Beside the battery opening of a load cart, a strip of 7.94 mm deck plate has one free edge, 740 mm long. This part supports that edge.

Requirements:

- It spans between two channels that stand across its ends. Their webs' facing sides are 797 mm apart.
- The channels are rolled, 200 mm high and 75 mm wide. Each has an upper leg, 9 mm thick without its taper and root radius, that reaches 66 mm toward the other channel. Its top is flush with the underside of the deck strip.
- The part must touch the underside of the strip between those legs, and may reach down no more than 200 mm.
- A load's foot of 24.5 kN on 100 x 100 mm may stand anywhere along the edge and must leave no permanent set.
- The neighbours are weldable mild steel, painted together after welding.
- Quantity: 80 a year, two per cart.

The foot at mid-span sets the depth. Spread over 100 mm on a 797 mm span, 24.5 kN gives 4.6 kN m. An upright plate 12.7 mm thick and 120 mm deep has a section modulus of 30.5 cm³, so it sees 150 MPa even without help from the deck. That is below the 235 MPa yield of S235, and the depth stays well inside the 200 mm allowed.

The plate runs from web to web, where it is welded. Its upper corners would foul the channels' legs, so each has a notch 67 mm long and 28 mm deep. That leaves 1 mm of room at the leg's tip. The depth is set at the web: in a rolled channel of this size the leg's taper and root radius end about 25 mm below the top, which leaves about 3 mm of room. With a notch of 10 mm, enough for the 9 mm leg alone, the plate would stop some 15 mm short of the deck strip. Between the notches, 663 mm of top edge meets the deck strip. At a notch of 28 mm the plate is still 92 mm deep, with a section modulus of 17.9 cm³. The moment there is 1.5 kN m at most, which gives 84 MPa.

Laser cutting makes the outline and both notches in one step. Flat bar would need a second operation.

The part in CadQuery (millimetres):

```python
"""Strip bearer. Under the free edge of a deck strip, from web to web of two channels, and notched for their upper legs, with room for their taper and root radii. A foot of 2.5 t leaves no set. Drawn lying down: y points up in the cart, and the top edge is on y = 0."""

import cadquery as cq

PL13 = 12.7
BAY_L = 740
BEAM_LEG = 75
BEAM_WALL = 9
STRIP_BEARER_H = 120
NOTCH_H = 28  # the legs' taper and root radii end about 25 below the top
BAY_SPAN = (BAY_L + BEAM_LEG - BEAM_WALL) / 2

length = 2 * BAY_SPAN - BEAM_WALL
notches = (
    cq.Workplane("XY")
    .pushPoints([(-length / 2, 0), (length / 2, 0)])
    .rect(2 * (BEAM_LEG - BEAM_WALL + 1), 2 * NOTCH_H)
    .extrude(PL13)
)
bearer = (
    cq.Workplane("XY")
    .center(0, -STRIP_BEARER_H / 2)
    .rect(length, STRIP_BEARER_H)
    .extrude(PL13)
    .cut(notches)
)

result = bearer
```
